To hold a robot arm when power fails, a friction disc must be tied to the motor shaft. This hub does that, and carries an encoder ring's holder behind it. Sizes in millimetres, z forward from the hub's rear face.
- Shaft: 19.97 across, from z 1.2. A circlip at z 10 is the stop. A 2 wide key at 0°, 6 long, centred at z 5.7, has its top 10.8 from the axis. A flat for an M3 set screw is at z 6.2, 90°.
- Disc: 1.7 thick, square hole 25.1 with corner radius 4, from z 0.45. It must slide a little. 1 N m.
- Brake armature and body: bore 30, from z 2.2 forward, standing still. The hub turns at 3,030 rpm.
- Ring holder: centred by a 19.97 spigot, 1 long, and held by four M2 screws on 24.5 from 45°, entering 3.2.
- The brake coil's magnetic field must not be led to the encoder.
- 1,500 a year.

Carbon steel would carry the coil's field straight to the encoder ring, so the hub is stainless 303, which is non-magnetic and cuts well. It is turned, milled, broached for the keyway, tumbled and passivated.

The body is 29 mm across, 0.5 mm clear of the brake all round. Its rear 3.5 mm is milled to a square of 25 mm across flats, which gives the disc 0.1 mm of play to slide. The square's corners remain parts of the cylinder and stay clear of the disc's corner radii.

The key carries the torque: 1 N m / 10 mm = 100 N, with 1.5 mm of wall left over its keyway at the flat. The set screw only keeps the hub in place, in 4.5 mm of thread.

The M2 threads lie under the square's corners, where the wall is thickest, with 1.25 mm on either side.

The model, in OpenSCAD:

```openscad
// Brake hub.

$fn = 96;

LEAD = 0.3;
PITCH = 0.4;  // ISO metric coarse, M2
RUN_OUT = 3;  // pitches of core hole under a blind thread

MAIN_BEARING = [20, 32, 7];  // 6804
KEY_W = 2;
KEY_ROOF = MAIN_BEARING[0] / 2 + 1;
HUB_L = 10;
HUB_D = 29;
HUB_AF = 25;
HUB_SQUARE_L = 3.5;
HUB_SET_AT = 6.2;
HUB_SET_ANGLE = 90;
HUB_SET_D = 3;
HUB_THREAD = 5;
CARRIER_SCREWS = [24.5, 4, 45];  // bolt circle diameter, count, first angle
CARRIER_SCREW_D = 2;
eps = 0.01;

// The section that the hub is revolved from, with its chamfers cut.
module section(outside, inside, length, lead) {
    ro = outside / 2;
    ri = inside / 2;
    polygon([
        [ri + lead, 0], [ro - lead, 0],
        [ro, lead], [ro, length - lead],
        [ro - lead, length], [ri + lead, length],
        [ri, length - lead], [ri, lead]
    ]);
}

// A blind thread from the rear face, with its core hole running on.
module tap_from_rear(d, depth) {
    translate([0, 0, -eps]) {
        cylinder(d = d, h = depth + eps);
        cylinder(d = d - PITCH, h = depth + RUN_OUT * PITCH + eps);
    }
}

module hub() {
    difference() {
        rotate_extrude()
            section(HUB_D, MAIN_BEARING[0], HUB_L, LEAD);

        // square at the rear
        translate([0, 0, -eps])
            linear_extrude(HUB_SQUARE_L + eps)
                difference() {
                    circle(HUB_D);
                    square(HUB_AF, center = true);
                }

        // keyway
        translate([0, -KEY_W / 2, -eps])
            cube([KEY_ROOF, KEY_W, HUB_L + 2 * eps]);

        // carrier screws
        for (k = [0 : CARRIER_SCREWS[1] - 1])
            rotate([0, 0, CARRIER_SCREWS[2] + k * 360 / CARRIER_SCREWS[1]])
                translate([CARRIER_SCREWS[0] / 2, 0, 0])
                    tap_from_rear(CARRIER_SCREW_D, HUB_THREAD);

        // set screw
        rotate([0, 0, HUB_SET_ANGLE])
            translate([0, 0, HUB_SET_AT])
                rotate([0, 90, 0])
                    cylinder(d = HUB_SET_D, h = HUB_D / 2 + eps);
    }
}

hub();
```
